Design the closed end of a wafer rinsing chamber. The whole chamber hangs from a hub in the middle of this end.

Datum: the plane of the end's open rim.
- The rim is butt welded to a cylinder 300 mm inside and 304 mm outside. The outsides must be flush.
- The hub has a 79.4 mm spigot and, behind it, an 86 mm collar that bears on the outside of the end. The collar's front may lie up to 60 mm behind the datum.
- The hub passes 60 N m into the end, from the chamber's weight and a person leaning on its mouth.
- If the outlets block, the inside sees 2.4 bar and the end must keep its shape.
- The inside is polished, and sees deionized water and nitrogen at 15 to 90 °C.
- Quantity: 120 a year, without press dies.

Pressure decides the thickness. As a flat clamped plate of 147 mm radius, 5 mm sheet sees 0.75 x 0.24 x (147/5)² = 156 MPa; 3 mm would see 432. The 2,400 mm crown and the hub should lower the first figure to about 120 MPa, below 316L's hot yield of 145. That estimate is to be tested.

Spinning over a mandrel avoids press dies. The 80 mm centre hole takes the tailstock during spinning and the hub's spigot afterwards, with 0.6 mm of play.

The knuckle is 10 mm inside, two thicknesses, which can be spun and leaves no sharp corner to polish. A 16 mm skirt keeps the girth weld off the curve.

The skirt is 304 mm outside, flush with the cylinder. Inside, its rim is bevelled over 3 mm down to 2 mm, so that equal edges meet at the weld.

The model, in build123d:

```python
"""Dished end."""

from math import sqrt
from build123d import *

BORE = 300
WALL = 2
R_IN = BORE / 2
R_OUT = R_IN + WALL
DISH_T = 5  # it carries the drum, and does not bulge if both ports are blocked
DISH_R = R_OUT - DISH_T
SKIRT, BEVEL_L, KNUCKLE_R, CROWN_R = 16, 3, 10, 2400
BOSS_HOLE = 80
CROWN_CENTRE = SKIRT - sqrt((CROWN_R - KNUCKLE_R) ** 2 - (DISH_R - KNUCKLE_R) ** 2)


def crown_z(r, offset=0):
    """Height of the crown over the dish's rim at radius r; offset is 0 inside and DISH_T outside."""
    return CROWN_CENTRE + sqrt((CROWN_R + offset) ** 2 - r**2)


def dish_line(offset):
    """Crown, knuckle and skirt, from the centre hole to the rim."""
    knuckle = (DISH_R - KNUCKLE_R) * (CROWN_R + offset) / (CROWN_R - KNUCKLE_R)
    with BuildLine() as line:
        crown = RadiusArc((BOSS_HOLE / 2, crown_z(BOSS_HOLE / 2, offset)), (knuckle, crown_z(knuckle, offset)), CROWN_R + offset)
        RadiusArc(crown @ 1, (DISH_R + offset, SKIRT), KNUCKLE_R + offset)
        Line((DISH_R + offset, SKIRT), (DISH_R + offset, 0))
    return line.wire()


inside, outside = dish_line(0), dish_line(DISH_T)
with BuildPart() as dish:
    with BuildSketch(Plane.XZ):
        with BuildLine():
            add([inside, outside])
            Line(inside @ 0, outside @ 0)
            Line(inside @ 1, outside @ 1)
        make_face()
        Polygon((DISH_R, 0), (R_IN, 0), (DISH_R, BEVEL_L), align=None, mode=Mode.SUBTRACT)  # down to the shell's thickness
    revolve(axis=Axis.Z)

result = dish.part
```
